A user plants one point of a pair of dividers and spins the tool by this piece, between finger and thumb. It stands on the outside of a spring strip 0.8 mm thick, square to a flat 6 mm long with a 3.2 mm hole in its middle. Inside the strip, a standard M3 hexagon nut, 2.4 mm high, holds it, and there is 11 mm of free depth. The tool's case leaves 45 mm of length outside the strip. Fingers may push sideways on the outer end with 10 N. Hands are often damp. We need 6,000 a year.

For rolling between finger and thumb I want a slim grip: 5.8 mm in diameter and 20 mm long, with a diamond knurl 0.2 mm deep. It is turned from free-cutting brass, which doesn't rust in damp hands, with the stud in one piece.

The M3 stud is 3.9 mm long. Strip and nut take 3.2 mm, so 0.7 mm shows beyond the nut. Its first 0.4 mm is a plain 3 mm pilot that centres the handle in the hole. A relief follows, 2.3 mm in diameter and 0.7 mm wide, where the thread runs out. That is the weakest section: 10 N at the end gives 10 x 21.1 / (π x 2.3³ / 32) = 177 MPa, even if the shoulder took no share. A small centre in the stud's end lets the tailstock support the bar during knurling. It is a 60° centre, 1.2 mm wide, cut with a 0.5 mm centre drill. In a 90° cone of that width, 0.6 mm deep, the usual 60° point would touch only the bottom and stand 0.25 mm clear all round at the mouth. The point's tip reaches 1.04 mm in, so the drill goes 1.5 mm deep. That leaves 1.3 mm of solid brass before the relief.

The model, in CadQuery:

```python
"""Handle."""

from math import cos, pi, radians, sin, tan
import cadquery as cq

HANDLE_D, HANDLE_LENGTH = 5.8, 20
STUD_D = 3
STUD_LENGTH = 3.9
CENTRE_D, CENTRE_ANGLE, CENTRE_DRILL, CENTRE_DEPTH = 1.2, 60, 0.5, 1.5  # for the tailstock's point, whose tip hangs free in the drilled hole
PILOT, RELIEF_D, RELIEF_W = 0.4, 2.3, 0.7  # the pilot centres it in the strip's hole
HANDLE_TEETH = 20
KNURL_DEPTH = 0.2
KNURL_ANGLE = 30
EDGE = 0.3


def knurled(d, length, teeth):
    """A chamfered cylinder, up from z = 0, with a diamond knurl: peaks and roots alternate round it and along it."""
    rows = round(2 * length * teeth / (pi * d) * tan(radians(KNURL_ANGLE)))

    def point(i, j):
        r = d / 2 - KNURL_DEPTH * ((i + j) % 2)
        return cq.Vector(r * cos(pi * i / teeth), r * sin(pi * i / teeth), length * j / rows)

    grid = [[point(i, j) for i in range(2 * teeth)] for j in range(rows + 1)]
    flanks = [(grid[j][i], grid[j][(i + way) % (2 * teeth)], grid[k][i])
              for j in range(rows + 1) for i in range(j % 2, 2 * teeth, 2) for way in (-1, 1) for k in (j - 1, j + 1) if 0 <= k <= rows]
    faces = [cq.Face.makeFromWires(cq.Wire.makePolygon(corners, close=True)) for corners in (grid[0], grid[-1], *flanks)]
    knurl = cq.Solid.makeSolid(cq.Shell.makeShell(faces))
    return (
        cq.Workplane("XY")
        .circle(d / 2 + EDGE)
        .extrude(length)
        .edges("%CIRCLE")
        .chamfer(2 * EDGE)
        .intersect(cq.Workplane(obj=knurl))
    )


relief = (
    cq.Workplane("XY", origin=(0, 0, PILOT))
    .circle(STUD_D)
    .circle(RELIEF_D / 2)
    .extrude(RELIEF_W)
)

handle = (
    cq.Workplane("XY")
    .circle(STUD_D / 2)
    .extrude(STUD_LENGTH)
    .faces(">Z")
    .edges()
    .chamfer(EDGE)
    .cut(relief)
    .faces(">Z")
    .workplane()
    .cskHole(CENTRE_DRILL, CENTRE_D, CENTRE_ANGLE, CENTRE_DEPTH)
    .union(knurled(HANDLE_D, HANDLE_LENGTH, HANDLE_TEETH).translate((0, 0, -HANDLE_LENGTH)))
)

result = handle
```
